- Rear wall of a robot's connector box, and the only place where the customer plugs in. Dusty hall, plugs pulled by hand.
- Datum: middle of the box's outer underside, seen from behind. The box is a trough, 295 mm wide inside and 155 mm high, with a 2.5 mm floor and 4.5 mm foam tape on it.
- M5 screws come through both sides of the trough, 35 and 120 mm up and 19 mm in from the rear face.
- Power socket at (0, 50): cut-out 86 × 36, M4 screws at 103 × 32.
- Round sockets, 20 mm, at (−105, 70) and (105, 48); air union, 16 mm, at (105, 88).
- Circuit board behind (−30, 118), fixed at 120 × 46, with four 14 mm buttons at height 130, X = −69, −43, −17 and 9.
- Button cover: M4 at (−103, 130) and (43, 130).

The wall needs many exact openings and a way to screw it in from outside, which suits laser-cut and bent sheet. Stainless 304, 2.5 mm thick, needs no paint that plugs would scrape off, and earths the sockets through bare metal.

Both sides are folded inward as 30 mm lips. They carry pressed-in M5 nuts 19 mm behind the face, so the side screws need no hand inside the box. The lips also stiffen the wall against a pull on a plug.

The lower edge stops 5.5 mm above the datum. That leaves 3 mm over the floor and squeezes the 4.5 mm tape by a third.

The round holes are 0.4 mm larger than their sockets. Socket and cover screws go into pressed-in M4 nuts, and the board stands on pressed-in posts, because 2.5 mm of sheet holds too little thread for repeated use.

CAD program (CadQuery, mm):

```python
"""Connector plate."""

import cadquery as cq

BOX_W = 300
BOX_H = 155
BOX_T = 2.5
CLINCH = {4: (5.4, 7.9, 2), 5: (6.4, 8.7, 2)}  # self-clinching nuts: hole, body, height
BOX_SIDE_SCREWS, BOX_SIDE_IN, BOX_END_LIP = (35, 120), 19, 30
POWER_AT, POWER_CUT, POWER_SCREWS = (0, 50), (86, 36), (103, 32)  # heavy-duty housing, size 16 B
SIGNAL_AT, TOOL_AT, AIR_AT, SOCKET_HOLE, AIR_HOLE = (-105, 70), (105, 48), (105, 88), 20, 16
STANDOFF_D = 4.2
BRAKE_BOARD_AT = (-30, 118)
BRAKE_BOARD_HOLES = (120, 46)
BUTTON_ROW, BUTTON_HOLE = 12, 14
BUTTONS = [(x, BUTTON_ROW) for x in (-39, -13, 13, 39)]
GUARD_SCREWS = 146
BOX_END_FOOT = 2.2 * BOX_T


def box_end():
    """The bent sheet, with each inside radius 1.2 t, and the nut holes in its sides."""
    width, length = BOX_W - 2 * BOX_T, BOX_H - BOX_END_FOOT
    base = cq.Workplane("XY", origin=(0, BOX_END_FOOT, -BOX_END_LIP))
    outside = (
        base.box(width, length, BOX_END_LIP, centered=(True, False, False))
        .edges("|Y and >Z")
        .fillet(2.2 * BOX_T)
    )
    inside = (
        base.box(width - 2 * BOX_T, length, BOX_END_LIP - BOX_T, centered=(True, False, False))
        .edges("|Y and >Z")
        .fillet(1.2 * BOX_T)
    )
    return (
        outside.cut(inside)
        .copyWorkplane(cq.Workplane("YZ", origin=(BOX_W / 2, 0, 0)))
        .pushPoints([(y, -BOX_SIDE_IN) for y in BOX_SIDE_SCREWS])
        .hole(CLINCH[5][0])
    )


def make_connector_plate():
    # panel cut-out of a size 16 B heavy-duty housing
    power_cut = (
        cq.Workplane("XY", origin=(*POWER_AT, -BOX_T))
        .box(*POWER_CUT, BOX_T, centered=(True, True, False))
        .edges("|Z")
        .fillet(3)
    )
    face = cq.Workplane("XY")
    power = cq.Workplane("XY", origin=(*POWER_AT, 0))
    brake_board = cq.Workplane("XY", origin=(*BRAKE_BOARD_AT, 0))
    return (
        box_end()
        .cut(power_cut)
        .copyWorkplane(power)
        .rarray(*POWER_SCREWS, 2, 2)
        .hole(CLINCH[4][0])
        .copyWorkplane(brake_board)
        .pushPoints([(s * GUARD_SCREWS / 2, BUTTON_ROW) for s in (1, -1)])
        .hole(CLINCH[4][0])
        .copyWorkplane(face)
        .pushPoints([SIGNAL_AT, TOOL_AT])
        .hole(SOCKET_HOLE + 0.4)
        .copyWorkplane(face)
        .pushPoints([AIR_AT])
        .hole(AIR_HOLE + 0.4)
        .copyWorkplane(brake_board)
        .rarray(*BRAKE_BOARD_HOLES, 2, 2)
        .hole(STANDOFF_D)
        .copyWorkplane(brake_board)
        .pushPoints(BUTTONS)
        .hole(BUTTON_HOLE)
    )


result = make_connector_plate()
```
